- Socket on a drone motor that turns anticlockwise, seen from above. A propeller hub is locked into it by hand.
- Datum: the motor's top face, z = 0, on the axis.
- Motor: centring disc 16.04 mm across and 0.8 high; three M2 threads at radius 11.2, at 60°, 180° and 300°; face 31 mm across.
- Hub: neck 15.98 mm, with three round-ended lugs 3.2 wide, reaching radius 12.2 and 2.5 high. Locked, they lie at z = 3.5 to 6. Above the neck is a flange 26 mm across, with its underside at z = 10.3 when locked. A spring of about 9 N lifts the hub, which can be pushed down until this flange meets the socket.
- Clockwise hubs have lugs 5 wide reaching radius 11, and must not enter.
- Torque 0.39 N·m, thrust 20 N upward; the motor also brakes.
- Sand and salt water; 8,000 a year.

The hub must lock without tools and stay locked when the motor brakes. So this is a bayonet with pockets: the lugs go down three entries, turn 50° clockwise under bridges and rise 1 mm into pockets. Drag pushes them against the pockets' end walls; in braking, the opposite walls hold them.

The track is 5 mm high and the pockets reach 6, under 3 mm of roof. The top at 9 mm lets the hub's flange go down 1.3 mm, so the lugs pass under the bridges with 0.3 mm to spare. At peak torque each lug presses with 0.39/(3 x 0.0102) = 13 N, a few MPa on the pocket's wall.

The entries are 3.44 mm wide, so a 5 mm lug cannot go in. The track reaches radius 12.45, and the 28.5 mm outside leaves 1.8 mm of wall. The M2 heads sink into counterbores between the lobes, below the hub's flange.

It is turned from aluminium bar. The track is milled from below and the screw seats from above, then it is anodised.

CAD program (build123d, mm):

```python
"""Adapter CCW."""

from math import cos, hypot, radians, sin
from build123d import *

def polar(r, angle, z=0):
    return Vector(r * cos(radians(angle)), r * sin(radians(angle)), z)


ADAPTER_D, ADAPTER_H, ADAPTER_BORE, ADAPTER_SCREW_SEAT = 28.5, 9, 16.1, 6.7
ADAPTER_HOLES = [tuple(polar(11.2, a))[:2] for a in (60, 180, 300)]
LUGS = {1: (10.6, 3.2), -1: (8.5, 5)}  # radius and width for each hand: one is too long for the other's entries, and one too wide
LUG_ROOT, LOCK_TURN, TRACK_H, DETENT_H, LOCK_PLAY, TRACK_PLAY = 0.8, 25, 5, 6, 0.12, 0.25


def turned(*profile):
    """A solid of revolution about z through (radius, height) points."""
    return Solid.revolve(Face(Wire.make_polygon([(r, 0, z) for r, z in profile])), 360, Axis.Z)


def lobed(hand, start, end, play, root=0):
    """A bore with three round-ended lobes, each swept from one angle to the other."""
    at, width = LUGS[hand]
    half = width / 2 + play
    with BuildSketch() as lobe:
        if start == end:
            SlotCenterPoint(polar(at / 2, start), polar(at, start), 2 * half)
        else:
            near, far = polar(half, start - 90), polar(half, end + 90)
            with BuildLine():
                Polyline(polar(at, end) + far, far, near, polar(at, start) + near)
                CenterArc(polar(at, start), half, start - 90, 90)
                CenterArc((0, 0), at + half, start, end - start)
                CenterArc(polar(at, end), half, end, 90)
            make_face()
    with BuildSketch() as outline:
        Circle((ADAPTER_BORE if play else ADAPTER_BORE - LOCK_PLAY) / 2)
        with PolarLocations(0, 3):
            add(lobe.sketch)
        if root:
            fillet([v for v in outline.vertices() if hypot(v.X, v.Y) < ADAPTER_BORE / 2 + 0.01], root)
    return outline.sketch.face()


hand = 1

r, entry = ADAPTER_D / 2, hand * LOCK_TURN
with BuildPart() as ring:
    add(turned((0, 0), (r, 0), (r, ADAPTER_H - 0.6), (r - 0.6, ADAPTER_H), (0, ADAPTER_H)))
    extrude(lobed(hand, -LOCK_TURN, LOCK_TURN, TRACK_PLAY, LUG_ROOT), amount=TRACK_H, mode=Mode.SUBTRACT)
    for angle, top in ((entry, ADAPTER_H), (-entry, DETENT_H)):
        extrude(Pos(0, 0, TRACK_H) * lobed(hand, angle, angle, LOCK_PLAY, LUG_ROOT), amount=top - TRACK_H, mode=Mode.SUBTRACT)
    with Locations([(x, y, ADAPTER_H) for x, y in ADAPTER_HOLES]):
        CounterBoreHole(1.1, 2.1, ADAPTER_H - ADAPTER_SCREW_SEAT)

result = ring.part
```
